Behind the pusher propeller's hub we need a streamlined end piece that also clamps the hub. Measure from the hub's rear face. An M6 left-hand stud stands 8 mm out of it; the hub is 48 mm long and 14 mm wide there.

When the blades fold aft, their roots lie 15 mm from the axis on two sides, so stay inside that. The propeller turns at up to 12,000 rpm with 0.55 N m at peak. That torque tightens the thread, but the motor also brakes hard before every landing, which works the other way, and the piece must not come undone. Crews will remove it with a small hand tool when they change a hub. It sits outdoors in all seasons. We build 60 aircraft a year, one each.

Clamping and fairing can be one piece: a round nut with a pointed tail, turned from 6061-T6 and painted black.

It is 22 mm across, so it seats over the hub's full 14 mm width and stays 4 mm clear of the folded blades' roots. The left-hand M6 thread is 10 mm deep, so the 8 mm stud never bottoms. The tapping drill runs on to 12.5 mm.

A 5.5 mm cylindrical land at the seat gives room for two cross holes. One is 2.5 mm across and 4 mm deep for a pin spanner, since flats would spoil the round shape. The other is an M3 thread through to the stud, for a set screw that locks the nut against braking. Behind the land a 45 mm radius draws the shape down to a 3 mm flat at 21 mm.

The model, in CadQuery:

```python
"""Spinner."""

import cadquery as cq

STUD_D = 6
SPANNER_HOLE = (2.5, 4)
SPINNER, SPINNER_FLANK, SPINNER_TAP = (22, 5.5, 21, 3), 45, (10, 12.5)  # diameter, land, length, flat at the tip; flank's radius; depth of thread and drill


d, land, length, tip = SPINNER
thread, drilled = SPINNER_TAP
spinner = (
    cq.Workplane("XZ")
    .moveTo(tip / 2, length)
    .lineTo(0, length)
    .lineTo(0, drilled)
    .lineTo(2.5, drilled)
    .lineTo(2.5, thread)
    .lineTo(STUD_D / 2, thread)
    .lineTo(STUD_D / 2, 0)
    .lineTo(d / 2, 0)
    .lineTo(d / 2, land)
    .radiusArc((tip / 2, length), -SPINNER_FLANK)
    .close()
    .revolve(360, (0, 0), (0, 1))
)
spanner_hole = (
    cq.Workplane("XZ", origin=(0, -d / 2, land / 2))
    .circle(SPANNER_HOLE[0] / 2)
    .extrude(-SPANNER_HOLE[1])
)
cross_hole = cq.Workplane("XZ", origin=(0, 0, land / 2)).circle(3 / 2).extrude(-d)

result = spinner.cut(spanner_hole).cut(cross_hole)
```
